Datum: pivot axis; Y rearward, Z up, X outward from the machine's middle plane. All in mm.

- Carries one foot's sliding carriage and raises it by 6.5°.
- Pivot hub: 24 diameter.
- M8 cam roller at (0, 118); 6 mm spring pin at (0, 186), pulled with 165 N when the foot is down and 280 N at full lift.
- Guide rail along Z −82, Y 290 to 840: M4 screws every 60 from Y 315 to 795, M5 end stops at 282 and 848.
- M8 belt idler at (913, −41); slide pads in 10 mm holes at (645, −84) and (928, −84).
- Held sideways by a 34 diameter flange at (−39, 79) and a keeper over Y 934 to 955, Z −62 to 58.
- Load: 220 N down, up to 746 behind the pivot and 144 outboard.
- Room: X 6 to 17, but only to 16.2 under the flange and the keeper, and beside a belt pulley's 30 diameter hub that turns on the pivot axis; nothing below Z −104.
- Crossing this room: spacers of 24 diameter at (48, 118) and (−25, −72.5), 16 at (−39, 79) and 14 at (151, 16), and an 8 mm pin at (138, 186). A plate closes it in front at Y −63, and the keeper's foot at the rear at Y 955.
- 80 a year, indoors.

Lifting the foot loads the roller with at most (220 × 746 + 280 × 186) / 118 = 1,830 N. The foot also hangs 144 mm to one side, which twists the lever with 32 N m.

Twist decides the material. Over 500 mm, a steel tail 10 mm thick and 45 mm high would let the foot sink about 2 mm if the pads gave no help; aluminium would let it sink three times as far. S355 plate is cut to outline, then reamed for the hub and tapped. The 10 mm thickness leaves 1 mm to the cam beside it, but only 0.2 mm to the pulley's hub, the flange and the keeper. Rolled plate can be thicker than its nominal size by more than that, so the outer face is milled to leave 10.0 mm at most round the hub, on the ear, on the arm up to Z 95, whose front edge swings under the flange as the foot lifts, and over the last 25 mm of the tail.

The upright arm is about 34 mm wide below the roller and stays under 40 MPa. An ear on its front reaches under the holding flange. Behind the rail, the tail grows to 70 mm high, so the keeper still overlaps it with the lever down. The lower edge stops 102 mm below the pivot.

The model, in build123d:

```python
"""Side lever. Its arm carries the cam's roller and the return spring, and its ear runs under the holding flange.

Drawn in the side view, from the pivot: X here is the brief's Y, Y is its Z, and Z is its X, with Z = 0 in the middle of the plate (the brief's X 11).
"""

from math import cos, pi, radians, sin, tan
from build123d import *

Z = Vector(0, 0, 1)
NECK_LOW = 338
LEVER_PIVOT = (-598, 442)
LIFT_ARM = 118
RETURN_ARM = 186
LEVER_EAR = 79
LEVER_GUIDE = (88, 116)
LEVER_PADS = [(47, 358), (330, 358)]
STRIDE_TEETH = 72
LEVER_T = 10
GUIDE_Z, GUIDE_FRONT, GUIDE_L, LEVER_END, RAIL_STOP = 360, -308, 550, 350, (16, 18)
GUIDE_PITCH = 60
IDLER_Y = 315
IDLER_D = 32


def at(point, up=Z, along=None):
    """The place whose Z points along up, and whose X along along."""
    return Location(Plane(tuple(point), x_dir=along, z_dir=up))


def boss(d, length, points=((0, 0, 0),), way=Z, mode=Mode.ADD):
    with Locations(*[at(Vector(p), way) for p in points]):
        Cylinder(d / 2, length, align=(Align.CENTER, Align.CENTER, Align.MIN), mode=mode)


def drill(d, depth, points=((0, 0, 0),), way=Z):
    boss(d, depth, points, way, Mode.SUBTRACT)


def polar(r, angle, centre=(0, 0)):
    return (centre[0] + r * cos(radians(angle)), centre[1] + r * sin(radians(angle)))


def less(point, origin):
    return tuple(a - b for a, b in zip(point, origin))


def outline(points, plane=Plane.XY):
    """A closed sketch through corners (x, y) or (x, y, radius)."""
    arcs = []
    for before, corner, after in zip(points[-1:] + points[:-1], points, points[1:] + points[:1]):
        p, r = Vector(corner[:2]), corner[2] if len(corner) > 2 else 0
        a, b = (Vector(before[:2]) - p).normalized(), (Vector(after[:2]) - p).normalized()
        half = radians(a.get_angle(b)) / 2
        arcs.append((p + a * (r / tan(half)), p + (a + b).normalized() * (r / sin(half) - r), p + b * (r / tan(half))) if r else (p,))
    with BuildSketch(plane) as sketch:
        with BuildLine():
            for arc, following in zip(arcs, arcs[1:] + arcs[:1]):
                if len(arc) == 3:
                    ThreePointArc(*arc)
                if (following[0] - arc[-1]).length > 1e-4:
                    Line(arc[-1], following[0])
        make_face()
    return sketch.sketch


def belt_r(teeth):
    """The radius over the teeth of an HTD 5M pulley."""
    return teeth * 5 / 2 / pi - 0.57


def guide_holes(length):
    return [25 + GUIDE_PITCH * k for k in range(int((length - 50) / GUIDE_PITCH) + 1)]


def about_pivot(points):
    return [(*less(p[:2], LEVER_PIVOT), *p[2:]) for p in points]


IDLER_Z = LEVER_PIVOT[1] - belt_r(STRIDE_TEETH) + IDLER_D / 2
RAIL_STOPS = [(y, GUIDE_Z) for y in (GUIDE_FRONT - RAIL_STOP[0] / 2, GUIDE_FRONT + GUIDE_L + RAIL_STOP[0] / 2)]
RETURN_AT = polar(RETURN_ARM, 90, LEVER_PIVOT)

low, (y, z) = NECK_LOW + 2, RETURN_AT
ear = [(*polar(LEVER_EAR, LEVER_GUIDE[1] + turn, LEVER_PIVOT), r) for turn, r in ((-15, 4), (12, 6))]
with BuildPart() as lever:
    extrude(outline(about_pivot([(-620, 421, 20), (-565, 408, 60), (-470, low, 60), (LEVER_END, low + 6, 4), (LEVER_END, 416, 4), (250, 416, 20), (200, 382, 40),
                                 (-380, 396, 120), (-575, 462, 20), (y + 10, z + 10, 9), (y - 10, z + 10, 9), *ear])), LEVER_T / 2, both=True)
    across = lambda points: [(*p, -LEVER_T / 2) for p in about_pivot(points)]
    drill(24, LEVER_T, across([LEVER_PIVOT]))
    drill(10, LEVER_T, across(LEVER_PADS))
    drill(8, LEVER_T, across([polar(LIFT_ARM, 90, LEVER_PIVOT), (IDLER_Y, IDLER_Z)]))
    drill(6, LEVER_T, across([RETURN_AT]))
    drill(5, LEVER_T, across(RAIL_STOPS))
    drill(4, LEVER_T, across([(GUIDE_FRONT + y, GUIDE_Z) for y in guide_holes(GUIDE_L)]))

result = lever.part
```
